Two of these sit side by side on each end of a toy gearmotor's shaft and carry a walking leg round.

The shaft is 5.4 mm in diameter with two flats 3.6 mm apart. Between the side plate's outer face and the shaft's end there are 6.4 mm for the pair, and they must not touch the plate. The leg is 2.5 mm thick and runs on the outer one with a 20 mm hole, whose centre must circle the shaft at 6.2 mm. A cap closes the end. One of its screws enters the shaft; the other, 2.3 x 7 mm through a 2.5 mm cap, enters this pair 9 mm from the shaft's centre, on the leg hole's side.

If a leg jams, the motor stalls at 90 N mm. Left and right must be able to stand half a turn apart. No glue, no lubricant, 80,000 a year.

At stall, a leg jammed square to the throw pushes with 90 / 6.2 = 14.5 N. On a 19.5 mm disc with some 2.25 mm of contact that is 0.33 MPa, which dry wood bears, so 2.5 mm plywood will do. Two discs take 5 mm and leave 1.4 mm to the side plate.

The disc is 19.5 mm across and gives the leg's hole 0.5 mm of play. The shaft's hole lies 6.2 mm off centre and copies the two flats with 0.1 mm of play. Two barbs on its round sides press 0.15 mm into the shaft's place and grip it. The flats let the disc go on either way round, which gives the half turn with one shape.

Beside the hole's outer corners 1.45 mm of wood is left, the thinnest spot.

A 1.4 mm pilot, drilled 9 mm from the shaft's centre, takes the cap's screw. The screw passes the outer disc and bites in the inner one too.

CAD program (OpenSCAD, mm):

```openscad
// Eccentric disc, from its own centre at mid-thickness; the shaft's centre lies at x = THROW.

$fn = 96;

PLY = 2.5;
CRUSH_H = 0.15;  // how far each barb reaches into the shaft's place
CRUSH_R = 0.8;  // and its radius
PILOT_D = 1.4;
THROW = 6.2;  // from the shaft to the disc's centre
DISC_D = 19.5;
SHAFT_PLAY = 0.1;  // two barbs in the shaft hole take up this play and grip
CAP_SCREWS = 9;
SHAFT_D = 5.4;
SHAFT_FLAT = 3.6;

// The TT gearmotor's double-flat shaft.
module shaft_section(play = 0) {
    intersection() {
        circle(d = SHAFT_D + play);
        square([SHAFT_FLAT + play, 2 * SHAFT_D], center = true);
    }
}

module disc() {
    linear_extrude(PLY, center = true)
        difference() {
            circle(d = DISC_D);
            translate([THROW, 0])
                difference() {
                    shaft_section(SHAFT_PLAY);
                    // barbs
                    for (side = [-1, 1])
                        translate([0, side * (SHAFT_D / 2 - CRUSH_H + CRUSH_R)])
                            circle(CRUSH_R);
                }
            translate([THROW - CAP_SCREWS, 0])
                circle(d = PILOT_D);
        }
}

disc();
```
